- Job: the load-bearing inside of a robot's fixed forearm, which holds half a tray. It is level and points forward.
- Datum: the elbow, where its axis meets that of the upper arm.
- Upper arm: 25 mm square aluminium tube with 2 mm walls. The two axes enclose 115 degrees.
- Tray: two M4 screws from above, 134 and 227 mm ahead of the elbow.
- Plastic forearm cover and hand: slid on from the front, each held by one M4 screw from below, at 150 and 197 mm.
- Room inside the cover at its slimmest, between its ribs: 16 mm inboard of the axis, 24.6 outboard, 17.6 above and 16.6 below. The ribs, and the socket in the hand, leave a way 25.6 mm square, centred on the axis.
- Load: 100 N down at the front tray screw.
- 24 a year.

The elbow sees 100 N x 227 mm = 22.7 N m. A 25 mm square tube with 2 mm walls has a section modulus of 1,308 mm3, so that is 17 MPa. The margin matters because the heat of welding softens 6063-T6 near the joint. The same section as the upper arm lets both ends meet edge to edge when each is cut at 32.5 degrees.

So the part is sawn from stock tube, 237 mm long on its axis, and ends 10 mm past the front screw. A straight outside lets the covers slide on. To get home, they must also clear the weld bead at the elbow, which stands higher than the 0.3 mm between the tube and the covers' ribs. The designer of the forearm's and upper arm's covers is therefore asked to end those ribs, which run right up to the elbow, 5 mm short of the joint all round. The upper arm's cover is also bevelled, and its wall passes 1.2 mm from the tube's top inboard corner at the joint. There the bead is filed until it stands no more than 0.8 mm proud, which takes nothing from the tube's own section.

A 2 mm wall holds too little M4 thread, so the four holes are 6 mm, for blind rivet nuts. Each is countersunk to 7.5 mm, which lets the nut's head sink almost flush. Two face up and two face down, at different distances, so no nut meets another inside.

The model, in build123d:

```python
"""Forearm core, drawn on end: the elbow is the origin, z runs forward along the axis and y is up on the robot."""

from build123d import *

RIVET_HOLE = 6
RIVET_HEAD = 6.9
RIVET_HEAD_T = 0.5
ARM_LEAN = 25
MITRE = (90 - ARM_LEAN) / 2
CORE_W = 25
CORE_WALL = 2
CORE_IN_HAND = 62
WRIST_L = 175
FORE_SCREW = 150
HAND_SCREW = 22
TRAY_SEATS = (134, WRIST_L + 52)


def at(point, z_dir, x_dir=None):
    return Plane(origin=point, z_dir=z_dir, x_dir=x_dir).location


def block(width, height, z0, z1, mode=Mode.ADD):
    with Locations((0, 0, (z0 + z1) / 2)):
        Box(width, height, abs(z1 - z0), mode=mode)


def rivet_sink(proud):
    return RIVET_HEAD + 2 * (RIVET_HEAD_T - proud)


def rivet_hole(wall, proud=0):
    CounterSinkHole(RIVET_HOLE / 2, rivet_sink(proud) / 2, wall + 1, 90)


def mitre_plane(z, angle):
    return Plane(Pos(0, 0, z) * Rot(angle, 0, 0))


FORE_NUTS = [at((0, CORE_W / 2, z), (0, 1, 0)) for z in TRAY_SEATS] + [at((0, -CORE_W / 2, z), (0, -1, 0)) for z in (FORE_SCREW, WRIST_L + HAND_SCREW)]
RIVET_PROUD = 0.2  # the covers bear on the rivet nuts' heads

with BuildPart() as core:
    block(CORE_W, CORE_W, -CORE_W, WRIST_L + CORE_IN_HAND)
    block(CORE_W - 2 * CORE_WALL, CORE_W - 2 * CORE_WALL, -CORE_W, WRIST_L + CORE_IN_HAND, Mode.SUBTRACT)
    split(bisect_by=mitre_plane(0, MITRE))
    with Locations(*FORE_NUTS):
        rivet_hole(CORE_WALL, RIVET_PROUD)

result = core.part
```
